The lower edge of a robot's rear body shell hangs free above a steel base plate. This part ties it down, out of sight.

Datum: the robot's upright axis and the plate's top face.
- The shell's inner face lies about 260 mm behind the axis between heights 70 and 102, and is nearly round. Its hem is at height 52.
- Two M4 screws come up through the plate, 208 mm behind the axis and 97 to each side.
- A thin upright band stands on the plate's rim, 241 mm inside radius and 66 high. It is fitted after the shell and must stay free.
- Batteries are lowered in front, up to 186 mm behind the axis.
- Load: shell and hatch, about 2 kg, with the jolts of driving.
- Nothing may show outside. 20 needed yearly.

The band decides the shape, because the part must reach from the plate inside it to the shell outside it. So it has two feet of 16 mm diameter that rise inside the band, with 3.5 mm to spare, and a shelf 8 mm thick that passes 4 mm above the band's edge.

At the shell the shelf turns up into a wall 24 mm high and roughly 8 mm thick at the middle of its foot, thinning to 4 mm at its upper corners. This gives a broad face for adhesive, so no screw shows. The shelf is 218 mm wide, and its inner edge at 198 mm leaves the battery's way free.

Printed nylon suits the curved bonding face and the long feet in one piece, with no tool for 20 parts. The gap for glue is 0.1 mm. Each foot has a 5 mm hole, 8 deep, for a melted-in M4 insert, so the shell can be taken off again and again.

CAD program (CadQuery, mm):

```python
"""Rear hem rib. z counts from the ground, so the plate's top face lies at z = 156; x points to the robot's back."""

import math
import cadquery as cq

RING_D = 566
BAND_D = 482
BAND_TOP = 222
PLATE_Z, PLATE_T = 150, 6
FLOOR_Z = PLATE_Z + PLATE_T
SKIRT = [(184, 242, 242, 242, 2, 2), (208, 255, 255, 255, 2, 2), (232, 266, 267, 264, 2, 2), (256, 267, 269, 262, 2, 2), (300, 262, 270, 255, 2, 2),
         (376, 248, 266, 239, 2.05, 2), (465, 229, 251, 219, 2.1, 2.1), (541, 212, 236, 197, 2.2, 2.3), (611, 200, 245, 169, 2.5, 2.7),
         (666, 193, 257, 144, 2.8, 3.2), (714, 189, 264, 131, 3, 3.8), (760, 188, 267, 130, 3.2, 4.8), (830, 190, 267, 133, 3.4, 6), (910, 192, 267, 137, 3.4, 6.5)]
WALL = 3
SHELL_DRAFT = 3
GLUE = 0.1
RIB_FEET = (208, 97)


def sin(angle):
    return math.sin(math.radians(angle))


def cos(angle):
    return math.cos(math.radians(angle))


def blend(rows, z):
    """The sizes at height z, on curves that pass through the rows and never overshoot them."""
    rates = [[(v - u) / (b[0] - a[0]) for u, v in zip(a, b)] for a, b in zip(rows, rows[1:])]
    slopes = [rates[0], *([2 * p * q / (p + q) if p * q > 0 else 0 for p, q in zip(a, b)] for a, b in zip(rates, rates[1:])), rates[-1]]
    k = min(max(sum(row[0] <= z for row in rows) - 1, 0), len(rows) - 2)
    h = rows[k + 1][0] - rows[k][0]
    t = (z - rows[k][0]) / h
    return [(1 + 2 * t) * (1 - t) ** 2 * a + t * (1 - t) ** 2 * h * p + t * t * (3 - 2 * t) * b + t * t * (t - 1) * h * q for a, b, p, q in zip(rows[k], rows[k + 1], slopes[k], slopes[k + 1])]


def skin(rows, z, angle, draft=0, wall=0):
    """A point of a sculpted body, at height z and an angle from its back, moved inward by wall."""
    def point(row, turned):
        depth, full = (row[3], row[5]) if cos(turned) >= 0 else (row[2], row[4])
        reach = (abs(cos(turned)) ** full + abs(sin(turned)) ** full) ** (-1 / full)
        x = depth * reach * cos(turned)
        return cq.Vector(x, (row[1] - abs(x) * sin(draft)) * reach * sin(turned), row[0])
    height = z
    for _ in range(3 if wall else 1):
        row = blend(rows, height)
        normal = (point(row, angle + 0.01) - point(row, angle - 0.01)).cross(point(blend(rows, height + 1), angle) - point(blend(rows, height - 1), angle)).normalized()
        height = z + wall * normal.z
    inner = point(row, angle) - normal * wall
    return cq.Vector(inner.x, inner.y, z)


def sculpted(rows, count, wall=0, draft=0):
    """The rear half of a smooth solid through rows (z, half width, front, back, fullness in front, fullness behind), run on past its parting."""
    sections = []
    for k in range(count + 1):
        z = rows[0][0] + (rows[-1][0] - rows[0][0]) * k / count
        points = [skin(rows, z, 4.4 * n, draft, wall) for n in range(-20, 21)]
        past = [cq.Vector(-(14 + wall), p.y + math.copysign((14 + wall + abs(p.x)) * sin(draft), p.y), z) for p in (points[0], points[-1])]
        curve = cq.Edge.makeSpline([past[0], *points, past[1]], parameters=list(range(43)))
        sections.append(cq.Wire.assembleEdges([curve, cq.Edge.makeLine(past[1], past[0])]))
    return cq.Solid.makeLoft(sections)


skirt = cq.Workplane(obj=sculpted(SKIRT, 72, WALL + GLUE, SHELL_DRAFT))
feet = [(RIB_FEET[0], -RIB_FEET[1]), (RIB_FEET[0], RIB_FEET[1])]

rib = (
    cq.Workplane("XY", origin=(RIB_FEET[0] - 10, 0, BAND_TOP + 4))
    .box(RING_D - (RIB_FEET[0] - 10), 2 * (RIB_FEET[1] + 12), 32, centered=(False, True, False))
    .cut(cq.Workplane("XY", origin=(0, 0, BAND_TOP + 12)).circle((BAND_D + 24) / 2).extrude(24))
    .intersect(skirt)
    .union(cq.Workplane("XY", origin=(0, 0, FLOOR_Z)).pushPoints(feet).circle(16 / 2).extrude(BAND_TOP + 6 - FLOOR_Z))
    .cut(cq.Workplane("XY", origin=(0, 0, FLOOR_Z)).pushPoints(feet).circle(5 / 2).extrude(8))
)

result = rib
```
